Design the piece that joins a carbon tube to a steel ball socket at the upper end of a picking robot's rod, 1,200 a year, for a line that is hosed down. Measured from the ball's centre, the socket's M14 × 1.5 male shank ends at 62 mm behind a 7 mm lock nut that starts at 40 mm; a solid 5.97 mm stainless pin that anchors springs crosses at 76 mm, an 8 mm stainless hinge pin parallel to it at 120 mm, and the tube, 20 mm outside and 17 mm inside, starts at 183 mm. Two link plates stand 22.2 mm apart round the hinge pin, each with a 2 mm bush flange, 15 mm across, on its inner face; the rod carries 2,000 N either way, and the link pushes sideways with up to 450 N.

This piece moves with the rod, so I turn it from 7075-T6 bar. It is anodised all over, because wet stainless pins against bare aluminium would corrode it.

The body is 21 mm across, which passes between the plates with 0.6 mm each side. At the hinge pin, two flats 18 mm apart and 20 mm long make room for the bush flanges.

A spigot 16.8 mm across and 35 mm long enters the tube and leaves 0.1 mm of glue all round. A 12 mm bore, 48 mm deep, takes out 15 g; with pull and bending together, the spigot's wall then sees at most 2,000 / 109 + 450 × 120 / 344 = 175 MPa.

The M14 thread is 17.5 mm deep from a face at 47 mm, so the shank has 15 mm of grip and its end stays 2.5 mm clear of the thread's end. The rod's length is set in the jig in which its ends are bonded into the tube, not here: the shank's own thread runs out at 39.5 mm, so the lock nut could move only 0.5 mm toward the ball. Both cross holes are reamed for bonded slip fits, as a press fit would leave lasting hoop stress.

The part in FreeCAD (millimetres):

```python
"""Upper rod end."""

import FreeCAD as App
import Part
from FreeCAD import Vector

BOND = 0.1
PITCH = {14: 1.5}  # M14 is a fine thread
FERRULE_D, FERRULE_START = 21, 47
ROD_THREAD = 14
ROD_THREAD_DEPTH = 17.5
UPPER_FERRULE = 182
SPIGOT_LENGTH = 35
SPIGOT_HOLE = (12, 48)
TUBE_BORE = 17
SPRING_AT = 76
ANCHOR_D = 6
PIN_GLUE = 0.03  # the rod ends' cross pins are bonded slip fits, which leave no hoop stress in the 7075
LINK_AT = 120
LINK_FLAT = 20
PIVOT_D = 8
PIVOT_FLATS = 18
X, Z = Vector(1, 0, 0), Vector(0, 0, 1)


def stepped(start, outside, edge=0.5):
    """Half section of a turned piece from z = start: steps of (diameter, to z), each narrower than the last. Square outer corners get a lead-in."""
    points = [Vector(0, 0, start), Vector(outside[0][0] / 2 - edge, 0, start), Vector(outside[0][0] / 2, 0, start + edge)]
    for i, (d, end) in enumerate(outside):
        if i:
            points.append(Vector(d / 2, 0, outside[i - 1][1]))
        points += [Vector(d / 2, 0, end - edge), Vector(d / 2 - edge, 0, end)]
    points.append(Vector(0, 0, outside[-1][1]))
    return Part.Face(Part.makePolygon(points + points[:1]))


def drill(spot, way, d, depth):
    """Hole from the spot, going the given way."""
    return Part.makeCylinder(d / 2, depth, spot, way)


def tap(spot, way, d, depth):
    """Blind thread, with the core hole two pitches deeper."""
    return [drill(spot, way, d, depth), drill(spot, way, d - PITCH[d], depth + 2 * PITCH[d])]


length = UPPER_FERRULE
pivot = True

tip = length + SPIGOT_LENGTH
end = stepped(FERRULE_START, [(FERRULE_D, length), (TUBE_BORE - 2 * BOND, tip)]).revolve(Vector(0, 0, 0), Z, 360)
cuts = tap(Vector(0, 0, FERRULE_START), Z, ROD_THREAD, ROD_THREAD_DEPTH)
cuts.append(drill(Vector(0, 0, tip), -Z, *SPIGOT_HOLE))
cuts.append(drill(Vector(-FERRULE_D, 0, SPRING_AT), X, ANCHOR_D, 2 * FERRULE_D))
if pivot:
    for x in (-PIVOT_FLATS / 2 - 4, PIVOT_FLATS / 2):
        cuts.append(Part.makeBox(4, FERRULE_D, LINK_FLAT, Vector(x, -FERRULE_D / 2, LINK_AT - LINK_FLAT / 2)))
    cuts.append(drill(Vector(-FERRULE_D, 0, LINK_AT), X, PIVOT_D + PIN_GLUE, 2 * FERRULE_D))
for tool in cuts:
    end = end.cut(tool)

result = end.removeSplitter()
Part.show(result)
```
